- Elastic element between the two halves of a small shaft coupling. It must pass torque without play and forgive slight misalignment.
- Datum: the plane midway between the hubs. Their root faces lie 3.1 mm to either side.
- Each hub has two jaws, 45° wide and 5.5 mm long, between 9 and 16.5 mm in diameter. The hubs stand 90° apart. The jaw tips have 0.8 mm lead-ins.
- A 5 mm shaft stands 0.7 mm past one root face.
- Torque 0.15 N·m running, 0.35 N·m at most, reversing, at 1,350 rpm.
- No axial force may pass to the motor's bearings.
- It is fitted blind, with the second hub pushed on last.
- Annual need: 3,000.

Play-free and yielding means an elastomer under squeeze. TPU can be injection-moulded to shape and resists the wear of reversing jaws.

The jaws leave four gaps of 45°. The legs are 47.5° wide, so each is pressed together by 2.5° and there is no backlash. The star is 16.1 mm across, just inside the hubs' outside.

It is 5.6 mm thick in a space of 6.2 mm. The 0.3 mm on each side keeps it from pushing the hubs apart. The 5.5 mm bore lets the protruding shaft end enter.

Both ends of every leg have 0.8 mm lead-ins, so the second hub finds its way in. Without the squeeze, two legs would carry 0.35 / 0.0064 / 2 = 27 N each at 0.35 N·m. On roughly 11 mm² of flank that is about 2.5 MPa, and about 1 MPa when running.

The squeeze is 2.5 / 47.5 = 5.3 % of a leg, which in TPU of 95 Shore A (about 50 MPa) gives 2.6 MPa by itself. All four legs then share the torque: two gain half of the pressures above and two lose it. The loaded legs so see about 2.6 + 1.3 = 3.9 MPa at most, and 2.6 + 0.5 = 3.1 MPa when running. At most that is 8 % of strain, which this TPU bears, and no leg comes free.

The part in CadQuery (millimetres):

```python
"""Spider."""

import math
import cadquery as cq

PLUS_X = (1, 0, 0)
SHAFT_D = 5
HUB_D = 16.5
HUB_GAP = 6.2
JAW_ANGLE = 45
JAW_BORE = 9
JAW_LEAD_IN = 0.8  # on the flanks of jaws and legs, which meet unseen
SPIDER_PRELOAD, SPIDER_PLAY = 2.5, 0.3  # degrees a leg; along the axis, each side


def tan(degrees):
    return math.tan(math.radians(degrees))


def radial(angle):
    """The direction that leans from +Z toward -Y by this angle."""
    return cq.Vector(0, -math.sin(math.radians(angle)), math.cos(math.radians(angle)))


def sectors(angles, span, radius, half_width):
    body = cq.Workplane("YZ")
    points = [(0, 0), (radius, -radius * tan(span / 2)), (radius, radius * tan(span / 2))]
    sector = body.polyline(points).close().extrude(half_width, both=True)
    return [sector.rotate((0, 0, 0), PLUS_X, angle) for angle in angles]


def flank_lead_ins(body, x, way, middles, span, start):
    """Chamfers both flanks of each jaw or leg from this radius outward, at its end x, which faces this way along the axis."""
    for middle in middles:
        for side in (-1, 1):
            out = radial(middle + side * span / 2)
            plane = cq.Plane(cq.Vector(x, 0, 0) + out * start, xDir=PLUS_X, normal=out)
            wedge = [(way, -side * (JAW_LEAD_IN + 1)), (way, side * 0.1), (-way * (JAW_LEAD_IN + 0.1), side * 0.1)]
            body = body.cut(cq.Workplane(plane).polyline([(u, -v) for u, v in wedge]).close().extrude(HUB_D / 2))
    return body


def make_spider():
    """x = 0 in its middle plane; the legs are a little wider than the gaps between the jaws."""
    half_width = HUB_GAP / 2 - SPIDER_PLAY
    span = 90 - JAW_ANGLE + SPIDER_PRELOAD
    middles = range(45, 360, 90)

    spider = cq.Workplane("YZ").circle(JAW_BORE / 2 - 0.3).extrude(half_width, both=True)
    for leg in sectors(middles, span, HUB_D, half_width):
        spider = spider.union(leg)
    spider = spider.intersect(cq.Workplane("YZ").circle(HUB_D / 2 - 0.2).extrude(half_width, both=True))
    spider = (
        spider.edges("|X")
        .filter(lambda e: math.hypot(e.Center().y, e.Center().z) > JAW_BORE / 2)
        .fillet(0.6)
    )
    spider = spider.cut(cq.Workplane("YZ").circle(SHAFT_D / 2 + 0.25).extrude(half_width + 1, both=True))
    for way in (-1, 1):
        spider = flank_lead_ins(spider, way * half_width, way, middles, span, JAW_BORE / 2 - 0.25)
    return spider


result = make_spider()
```
